Turning the drive through a right angle in a toy rover's gearbox is this gear's job, and 100,000 are made a year. Take the point where the motor's axis crosses its fixed 3 mm shaft as zero: the motor's 10-tooth, module 0.5 pinion (tip radius 3.1 mm, root 2.04 mm) lies 3.3 to 10.3 mm from the shaft and must be geared down 3.6 to 1, while a 42-tooth, module 0.5 wheel (profile shift −0.5, tip radius 10.85 mm) on a parallel shaft 13.5 mm away, 5.0 to 7.2 mm along, must be driven 3.5 to 1. A loose spacer ends at −1.15 mm and another gear's face, turning at a different speed, takes the thrust at 7.8 mm; the motor's nose and a bush limit the radius to 10.7 mm, the motor stalls at 2.3 mN m, and the box runs dry.

The two ratios fix 36 crown teeth and 12 spur teeth, and one acetal moulding holds both, so no joint has to carry the torque between them. At stall that is 2.3 × 3.6 = 8.3 mN m, or 2.8 N on the spur teeth.

The crown's teeth run from 8.7 to 9.9 mm radius. A crown tooth changes shape with radius, so each is blended between the two rack forms that suit the pinion at those radii. The flanks lean 14° at the inner end and 31° at the outer; the short face keeps the straight blend between them within 0.04 mm of the true form.

The spur teeth are 2.95 mm wide and overlap the 2.2 mm wheel on both sides, so end play does not cost contact. Beyond them a plain 4.8 mm boss, 0.3 mm high, takes the thrust; the tooth ends never rub on the next gear.

A 3.14 mm bore runs on the shaft. The mould parts at the disc's back and is gated on the plain rim.

CAD program (build123d, mm):

```python
"""Crown gear. z runs along the shaft toward the thrust face; the motor's axis, the brief's zero, is at z = -3.5."""

from collections import namedtuple
from math import acos, cos, degrees, pi, radians, sin, tan
from build123d import *

DRAFT = 1  # degrees; the hub has half of it
MOUTH = 0.3  # lead-in of the bore, over the shaft's radius
Teeth = namedtuple("Teeth", "module count shift root tip")  # long teeth, to stay in mesh at moulding tolerances
MOTOR_GEAR = Teeth(0.5, 10, 0.3, 2.04, 3.1)
SMALL_GEAR = Teeth(0.5, 12, 0.5, 2.54, 3.7)
PRESSURE, BACKLASH, CROWN_TEETH = 20, 0.06, 36
CROWN_STAGE = CROWN_TEETH / MOTOR_GEAR.count
MOTOR_Y = -3.5
CROWN_IN, CROWN_OUT, CROWN_TIP, CROWN_ROOT, CROWN_HUB_D = 8.7, 9.9, 2.2, 3.3, 4.8
CROWN_HUB_Y, CROWN_BACK_Y, CROWN_END_Y, CROWN_BOSS_L = -4.6, 1, 4.25, 0.3
COUNTER_D = 3
RUNNING = 0.14
UP = (Align.CENTER, Align.CENTER, Align.MIN)


def polar(r, angle):
    return r * cos(radians(angle)), r * sin(radians(angle))


def level(z, way=1):
    """A sketch plane at height z that faces up or down; facing down, its y is reversed."""
    return Plane((0, 0, z), x_dir=(1, 0, 0), z_dir=(0, 0, way))


def outline(plane, points):
    """A closed outline on a plane. A third number rounds that corner."""
    with BuildSketch(plane) as sketch:
        turn = sum(a[0] * b[1] - b[0] * a[1] for a, b in zip(points, points[1:] + points[:1]))
        Polygon(*[p[:2] for p in (points if turn > 0 else points[::-1])], align=None)
        for x, y, *radius in points:
            if radius:
                fillet(sketch.vertices().sort_by_distance((x, y, 0))[0], radius[0])
    return sketch.sketch


def disc(plane, d, at=(0, 0)):
    with BuildSketch(plane) as sketch:
        with Locations(at):
            Circle(d / 2)
    return sketch.sketch


def mouth(plane, d, at=(0, 0)):
    """A 45 degree cone that starts with diameter d on a plane and narrows along its normal."""
    with BuildPart() as cone:
        with Locations(plane), Locations(at):
            Cone(d / 2, d / 2 - 0.8, 0.8, align=UP)
    return cone.part


def lead_in(z, way, d, at=(0, 0)):
    """Cuts a 45 degree mouth of diameter d into the face at z; way points into the material."""
    add(mouth(level(z, way), d, (at[0], way * at[1])), mode=Mode.SUBTRACT)


def involute(angle):
    return tan(angle) - angle


def base_radius(teeth):
    return teeth.module * teeth.count / 2 * cos(radians(PRESSURE))


def half_tooth(teeth, r):
    """Half the angle that a tooth fills at radius r, in degrees."""
    alpha, pitch_d = radians(PRESSURE), teeth.module * teeth.count
    thick = teeth.module * (pi / 2 + 2 * teeth.shift * tan(alpha)) - BACKLASH
    return degrees(thick / pitch_d + involute(alpha) - involute(acos(min(base_radius(teeth) / r, 1))))


def gear(plane, teeth):
    """Involute teeth with full round roots, the first on +x."""
    base, step = base_radius(teeth), 360 / teeth.count
    with BuildSketch(plane) as sketch:
        with BuildLine():
            for k in range(teeth.count):
                at = lambda r, way, k=k: polar(r, k * step + way * half_tooth(teeth, r))
                for way in (1, -1):
                    ThreePointArc(at(base, way), at((base + teeth.tip) / 2, way), at(teeth.tip, way))
                Line(at(teeth.tip, -1), at(teeth.tip, 1))
                ThreePointArc(at(base, 1), polar(teeth.root, (k + 0.5) * step), at(base, -1, (k + 1) % teeth.count))
        make_face()
    return sketch.sketch


def crown_tooth(r):
    """The section of a crown tooth at radius r: the rack that runs with the motor pinion there."""
    rolling = r / CROWN_STAGE
    slope = tan(acos(base_radius(MOTOR_GEAR) / rolling))
    half = lambda depth: pi * r / CROWN_TEETH - rolling * radians(half_tooth(MOTOR_GEAR, rolling)) - (rolling - depth) * slope - BACKLASH
    return outline(Plane.YZ.offset(r), [(way * half(depth), MOTOR_Y + depth) for way, depth in ((-1, CROWN_TIP), (1, CROWN_TIP), (1, CROWN_ROOT), (-1, CROWN_ROOT))])


with BuildPart() as crown:
    extrude(disc(level(MOTOR_Y + CROWN_ROOT), 2 * CROWN_OUT + 0.1), CROWN_BACK_Y - MOTOR_Y - CROWN_ROOT)
    tooth = loft([crown_tooth(CROWN_IN), crown_tooth(CROWN_OUT)], ruled=True, mode=Mode.PRIVATE)
    with PolarLocations(0, CROWN_TEETH):
        add(tooth)
    extrude(disc(level(MOTOR_Y + CROWN_ROOT, -1), CROWN_HUB_D + 0.1), MOTOR_Y + CROWN_ROOT - CROWN_HUB_Y, taper=DRAFT / 2)
    extrude(gear(level(CROWN_BACK_Y), SMALL_GEAR), CROWN_END_Y - CROWN_BOSS_L - CROWN_BACK_Y)
    extrude(disc(level(CROWN_END_Y, -1), CROWN_HUB_D), CROWN_BOSS_L)  # thrust boss
    Hole((COUNTER_D + RUNNING) / 2)
    lead_in(CROWN_HUB_Y, 1, COUNTER_D + 2 * MOUTH)

result = crown.part
```
